- Fixing point inside the front panel of a delivery cart. The panel is 2 mm aluminium and can be welded; with its switches it weighs under 2 kg.
- Datum: the panel's inner face and its upper or lower edge.
- Two hold the panel to the steel floor plate, on which they stand: M4 x 10 screws come up through 3 mm.
- Two sit under the plastic cover, level with the panel's top edge: M4 x 12 screws come down through 6 mm.
- All screws lie 16 mm behind the panel's inner face.
- The panel comes off for service, so the thread must last.
- Knocks from feet and trolleys; a rubber edge takes the collisions.
- Four per cart: 800 a year.

All four places ask for the same thing: a level face, square to the panel, with a thread 16 mm behind it. A short piece of standard 25 x 25 x 3 aluminium angle does that without a bend, and the same piece serves top and bottom when turned over.

It is sawn 25 long and given one 5.4 mm hole for an M4 steel clinch nut, which outlasts a thread cut in 3 mm aluminium. At 16 mm from the panel the nut's 7.9 mm body has 5 mm of metal to the free edge and 9 mm to the upright leg, so it can be pressed in.

One leg is welded flat to the panel. Both screws reach through the tab and the 2 mm nut.

CAD program (CadQuery, mm):

```python
"""Shell tab."""

import cadquery as cq

PLATE = 3
TAB = 25
TAB_HOLE = 16
CLINCH = {4: (5.4, 7.9, 2), 5: (6.4, 8.7, 2), 6: (8.7, 11, 4)}   # shank, body, height

result = (
    cq.Workplane("YZ")
    .polyline([(0, 0), (TAB, 0), (TAB, PLATE), (PLATE, PLATE), (PLATE, TAB), (0, TAB)])
    .close()
    .extrude(TAB / 2, both=True)
    .cut(cq.Workplane("XY").center(0, TAB_HOLE).circle(CLINCH[4][0] / 2).extrude(PLATE))
)
```
